As the last link before a robot's tool, this part swings 125° each way about a wrist drum of 90 mm radius that fills y = −50 to 50, in dust and coolant, and carries 280 kg at z = −265. From the wrist centre, with the bend axis along y, its neighbours are a reducer on the near side (Ø206 body, Ø240 flange against a face at y = −110, 24 M8 on a 224 circle, 7.8 kN·m in an emergency stop); a 100 x 125 x 13 bearing at y = 71 to 84 with a Ø120 seal at 59 to 69; a spur pair of Ø160 and Ø116 at y = 99.5 to 117.5, on axes at z = 0 and −134, the lower on two 20 x 47 x 14 bearings that start at y = 46 and 80; and the twist reducer, with a Ø136 spigot and ten M8 on a 154 circle (30° apart, none on the y axis), at z = −165. Two Ø63.5 mitre gears, whose axes cross at y = 0 and z = −134, join the lower shaft to it. The maker needs 300 a year.

The load hangs between a reducer on one side and a bearing on the other, so the housing is a fork: a ring on the near side, a gear case on the far side, and a bridge under the drum that carries the twist reducer. It clears the drum by 4 mm round and 6 mm at each side.

One casting has the seats for the far bearing, the lower shaft and the twist reducer, so the 134 mm between the first two and the right angle between the last two come from its own borings. Ductile iron, sand cast, suits this closed shape and the shocks of a stop. The seats round the bend axis are finish-bored to H7, and need no grinding.

The gear case has 16 mm walls, enough for M6 cover screws in their middle. At the reducer, 24 M8 of class 12.9, tightened to 70% of yield, hold 24 × 28 kN × 0.15 × 0.112 m = 11.3 kN·m by friction, against 7.8. Tapped holes for covers on both sides let them seal on flat faces.

The model, in CadQuery:

```python
"""Bend housing."""

import math
import cadquery as cq

PITCH = {5: 0.8, 6: 1, 8: 1.25}
TAP_DRILL = {5: 4.2, 6: 5, 8: 6.8}
FLOAT = 0.02
LEAD_IN = 0.8  # chamfer on turned edges and on the mouths of seats
NEAR, FAR = -1, 1


def polar(r, angle):
    return r * math.cos(math.radians(angle)), r * math.sin(math.radians(angle))


def around(r, count, first=0):
    return [polar(r, first + 360 * k / count) for k in range(count)]


def under(z):
    """The plane at that height, facing down."""
    return cq.Plane((0, 0, z), (1, 0, 0), (0, 0, -1))


def flank(y, facing, x=0, z=0):
    """The plane across Y through (x, y, z), facing the near or the far side."""
    return cq.Plane((x, y, z), (1, 0, 0), (0, facing, 0))


def upright(points, facing):
    """Points (x, z) in the coordinates of a flank."""
    return [(x, -facing * z) for x, z in points]


def free(d):
    """The bore that a bearing of that outside diameter slides in."""
    return d + FLOAT


def drilled(body, plane, points, d, depth):
    return body.copyWorkplane(cq.Workplane(plane)).pushPoints(points).hole(d, depth)


def tapped(body, plane, points, screw, depth):
    return (
        body.copyWorkplane(cq.Workplane(plane))
        .pushPoints(points)
        .cboreHole(TAP_DRILL[screw], screw, depth, depth + 2 * PITCH[screw])
    )


def seat(plane, steps, led=()):
    """The room that a seat of steps (d, depth) takes; its mouth has a lead-in, and so have the steps in led."""
    r, top = steps[0][0] / 2, 0
    profile = [(0, 0.5), (r + LEAD_IN + 0.5, 0.5), (r, -LEAD_IN)]
    for k, (d, depth) in enumerate(steps):
        if k in led:
            profile += [(d / 2 + LEAD_IN, -top), (d / 2, -top - LEAD_IN)]
        elif k:
            profile.append((d / 2, -top))
        profile.append((d / 2, -depth))
        top = depth
    profile.append((0, -top))
    half_plane = cq.Plane(plane.origin, plane.xDir, plane.yDir * -1)
    return cq.Workplane(half_plane).polyline(profile).close().revolve(360, (0, 0, 0), (0, 1, 0))


WRIST_MODULE = 2
DRUM_R = 90
RING_R, RING_IN, RING_OUT = 137, 56, 166
WRIST_CASE_D, WRIST_CASE_FLANGE_D, WRIST_CASE_SCREWS = 206, 240, around(112, 24, 7.5)  # the near side's reducer; its M8 hold 11.3 kN m, against 7.8 in an emergency stop
BEND_SEAT_Y, WRIST_COVER_SCREWS = 110, around(128, 6, 53)
UPPER_TEETH, LOWER_TEETH = 78, 56  # the spur pair on the far side
LOWER_Z = -WRIST_MODULE * (UPPER_TEETH + LOWER_TEETH) / 2
CASE_FLOOR_Y, CASE_OUT_Y, CASE_UPPER_R, CASE_LOWER_R = 96, 122, 99, 77  # the gear case on the far side
GEAR_COVER_SCREWS = [polar(CASE_UPPER_R - 8, a) for a in (-20, 35, 90, 145, 200)] + [
    (u, v + LOWER_Z) for u, v in (polar(CASE_LOWER_R - 8, a) for a in (0, -60, -120, 180))
]
TWIST_SEAT_Z, TWIST_CASE_D = -165, 136
TWIST_CASE_SCREWS = [polar(77, a + half) for half in (0, 180) for a in (0, 30, 60, -30, -60)]
FAR_SEAL_Y, FAR_BEARING_Y, CROSS_BEARINGS_Y = RING_IN + 3, 71, (46, 80)
BRIDGE_R, MITRE_ROOM = 97, (-36, 36, -36, 41, TWIST_SEAT_Z - 20, LOWER_Z + 34)

BEND_RING_SEAT = seat(
    flank(-RING_OUT, NEAR),
    [(WRIST_CASE_FLANGE_D + 1, RING_OUT - BEND_SEAT_Y), (WRIST_CASE_D, RING_OUT - RING_IN + 1)],
    led=[1],
)  # the inner mouth leads the reducer's O-ring in
BEND_FAR_SEAT = seat(
    flank(CASE_FLOOR_Y, FAR),
    [
        (free(125), CASE_FLOOR_Y - FAR_BEARING_Y + 1.5),
        (120, CASE_FLOOR_Y - FAR_SEAL_Y),
        (110, CASE_FLOOR_Y - RING_IN + 1),
    ],
    led=[1],
)  # bearing 100 x 125 x 13, which has 1.5 to slide in; seal 100 x 120 x 10
LOWER_SHAFT_SEAT = seat(
    flank(CASE_FLOOR_Y, FAR, 0, LOWER_Z),
    [(free(47), CASE_FLOOR_Y - CROSS_BEARINGS_Y[0]), (41, 57)],
)  # two bearings 6204
TWIST_SEAT = seat(under(TWIST_SEAT_Z), [(TWIST_CASE_D, 3)])


def gear_case():
    """Two circles and their common tangents, drawn out between the ring's far side and the cover."""
    lean = math.degrees(math.asin((CASE_UPPER_R - CASE_LOWER_R) / -LOWER_Z))
    (ux, uz), (lx, lz) = polar(CASE_UPPER_R, -lean), polar(CASE_LOWER_R, -lean)
    return (
        cq.Workplane("XZ", origin=(0, CASE_OUT_Y, 0))
        .moveTo(ux, uz)
        .threePointArc((0, CASE_UPPER_R), (-ux, uz))
        .lineTo(-lx, LOWER_Z + lz)
        .threePointArc((0, LOWER_Z - CASE_LOWER_R), (lx, LOWER_Z + lz))
        .close()
        .extrude(CASE_OUT_Y - RING_IN)
    )


def bend_housing_casting():
    bridge_side = (
        cq.Workplane("XZ")
        .polyline([(-110, -170), (110, -170), (110, -158), (84, -126), (30, -86), (-30, -86), (-84, -126), (-110, -158)])
        .close()
        .extrude(110, both=True)
        .edges("|Y and >>Z[-3]")
        .fillet(30)
    )
    bridge = (
        cq.Workplane("XY", origin=(0, 0, TWIST_SEAT_Z))
        .circle(BRIDGE_R)
        .extrude(-70 - TWIST_SEAT_Z)
        .intersect(bridge_side)
        .cut(cq.Workplane("XZ").circle(DRUM_R + 4).extrude(RING_IN + 2, both=True))
    )
    case = gear_case().cut(
        cq.Workplane("XY", origin=(-100, 0, -250)).box(200, 90, TWIST_SEAT_Z + 2 + 250, centered=False)
    )
    # the lug that marks the bend's zero
    lug = (
        cq.Workplane("XZ", origin=(0, 26 - RING_OUT, 0))
        .polyline([(-66, 116), (66, 116), (38, 136), (20, 172), (-20, 172), (-38, 136)])
        .close()
        .extrude(24)
        .edges("|Y and >>Z[-3]")
        .fillet(30)
        .edges("|Y and >Z")
        .fillet(12)
    )
    housing = (
        cq.Workplane("XZ", origin=(0, -RING_IN, 0))
        .circle(RING_R)
        .extrude(RING_OUT - RING_IN)
        .faces(">Y")
        .edges()
        .fillet(8)
        .union(lug)
        .union(bridge)
        .union(case)
    )
    for z, teeth in ((0, UPPER_TEETH), (LOWER_Z, LOWER_TEETH)):
        housing = housing.cut(
            cq.Workplane("XZ", origin=(0, CASE_OUT_Y + 1, z))
            .circle(WRIST_MODULE * teeth / 2 + 5)
            .extrude(CASE_OUT_Y + 1 - CASE_FLOOR_Y)
        )
    x0, x1, y0, y1, z0, z1 = MITRE_ROOM
    housing = housing.cut(
        cq.Workplane("XY", origin=(x0, y0, z0)).box(x1 - x0, y1 - y0, z1 - z0, centered=False).edges().fillet(6)
    )
    for room in (BEND_RING_SEAT, BEND_FAR_SEAT, LOWER_SHAFT_SEAT, TWIST_SEAT):
        housing = housing.cut(room)
    return housing


housing = bend_housing_casting()

# holes by which the casting is screwed to the machine's table, outside the grease room
housing = drilled(housing, flank(-RING_OUT, NEAR), [polar(128, a) for a in (20, 80, 140, 200)], 6, RING_OUT - RING_IN + 1)

# for the washers that keep the lower shaft's bearings in
KEEPER_POINTS = [(28.5, 0), (-28.5, 0)]
housing = drilled(housing, flank(CASE_FLOOR_Y, FAR, 0, LOWER_Z), KEEPER_POINTS, 18, 2)
housing = tapped(housing, flank(CASE_FLOOR_Y - 2, FAR, 0, LOWER_Z), KEEPER_POINTS, 5, 11)

# the outlet for the twist's grease
TWIST_PORT = cq.Plane((*polar(BRIDGE_R + 1, 165), -150), (0, 0, 1), (*polar(1, 165), 0))
housing = drilled(housing, TWIST_PORT, [(0, 0)], 10, 63)

housing = tapped(housing, flank(-BEND_SEAT_Y, NEAR), WRIST_CASE_SCREWS, 8, 18)
housing = tapped(housing, flank(-RING_OUT, NEAR), WRIST_COVER_SCREWS, 6, 14)
housing = tapped(housing, flank(CASE_OUT_Y, FAR), upright(GEAR_COVER_SCREWS, FAR), 6, 12)
housing = tapped(housing, under(TWIST_SEAT_Z), TWIST_CASE_SCREWS, 8, 18)

result = housing
```
